Inside the robot's hand, a short shaft carries a bevel gear at one end and drives a strain wave reducer at the other. Design the piece that holds its two bearings in the aluminium hand.

Measure along the shaft from the bevel gears' common point. The hand has a 22 bore up to 50, then a 50 mm pocket. The reducer's rear face, a ring of 43.3 to 60 across, closes the pocket at 64. The bearings are 8 × 16 × 5: one from 20.5 to 25.5, put in from the gear's side, and one from 47 to 52, put in from the reducer's. The shaft between them is 8 across. The reducer's input has a hub of 18 from 58 to 64, which must turn free.

The gear pushes along the shaft with about 20 N. That thrust must never work the piece out of the hand. Grease surrounds it, and 200 are made a year.

With a 22 bore outside and 16 mm bearings inside, the wall is only 3 mm. I turn the sleeve from C45, which keeps such a thin wall round when it is pressed in. The outside is 22.02 for a light press.

Between the bearings the bore drops to 13. That leaves a shoulder for each outer ring and clears the 8 mm shaft.

A press fit alone might creep, so the sleeve has a collar, 48 across, in the hand's pocket. Its 2 mm floor rests on the step at 50. From there a thin wall runs forward to 63.8, just 0.2 short of the reducer's rear face. Once the reducer is screwed on, the sleeve can creep 0.2 at most, and never out of the hand. Inside, the collar is open to 44, so the 18 mm hub turns free.

The outside and the seat on the gear's side are turned in one chucking, so they run true; the other seat follows in a collet.

CAD program (CadQuery, mm):

```python
"""Hand sleeve. The reducer lies over its collar, so the thrust of the mitre gears cannot push it out."""

import math
import cadquery as cq

PRESS = 0.04
LEAD = 0.5
SLIDING_SEAT = 0.01
# the bearing and the shim: bore, d, width
CROSS_BEARING = (8, 16, 5)
SHIM = (8, 10, 0.5)
MITRE_BACK = 20
SPIN_DEPTH = 20
LIP_BORE = 13
HAND_NECK = 84
HAND_SLEEVE_D = 22
HAND_FLOOR = 50
CROSS_SEAT = CROSS_BEARING[1] + SLIDING_SEAT
HAND_COLLAR = (44, 48, 0.2)


def chamfered(profile):
    """Corners (r, z) of a half section; a third number chamfers that corner."""
    out = []
    for before, here, after in zip(profile[-1:] + profile, profile, profile[1:] + profile[:1]):
        if len(here) == 2:
            out.append(here)
            continue
        for other in (before, after):
            share = here[2] / math.dist(here[:2], other[:2])
            out.append((here[0] + (other[0] - here[0]) * share, here[1] + (other[1] - here[1]) * share))
    return out


def turned(profile):
    """A piece that is one revolved section."""
    return cq.Workplane("XZ").polyline(chamfered(profile)).close().revolve(360, (0, 0), (0, 1))


SHIM_BACK = MITRE_BACK + SHIM[2]
HAND_BEARINGS = (SHIM_BACK, HAND_FLOOR + 2 - CROSS_BEARING[2])
HAND_STEP = HAND_BEARINGS[1] + CROSS_BEARING[2]
HAND_SLEEVE_END = HAND_NECK - SPIN_DEPTH - HAND_COLLAR[2]
HAND_SLEEVE = [(CROSS_SEAT / 2, HAND_BEARINGS[0], 0.3), ((HAND_SLEEVE_D + PRESS / 2) / 2, HAND_BEARINGS[0], LEAD), ((HAND_SLEEVE_D + PRESS / 2) / 2, HAND_FLOOR), (HAND_COLLAR[1] / 2, HAND_FLOOR),
               (HAND_COLLAR[1] / 2, HAND_SLEEVE_END), (HAND_COLLAR[0] / 2, HAND_SLEEVE_END), (HAND_COLLAR[0] / 2, HAND_STEP), (CROSS_SEAT / 2, HAND_STEP, 0.3),
               (CROSS_SEAT / 2, HAND_BEARINGS[1]), (LIP_BORE / 2, HAND_BEARINGS[1]), (LIP_BORE / 2, HAND_BEARINGS[0] + CROSS_BEARING[2]),
               (CROSS_SEAT / 2, HAND_BEARINGS[0] + CROSS_BEARING[2])]

result = turned(HAND_SLEEVE)
```
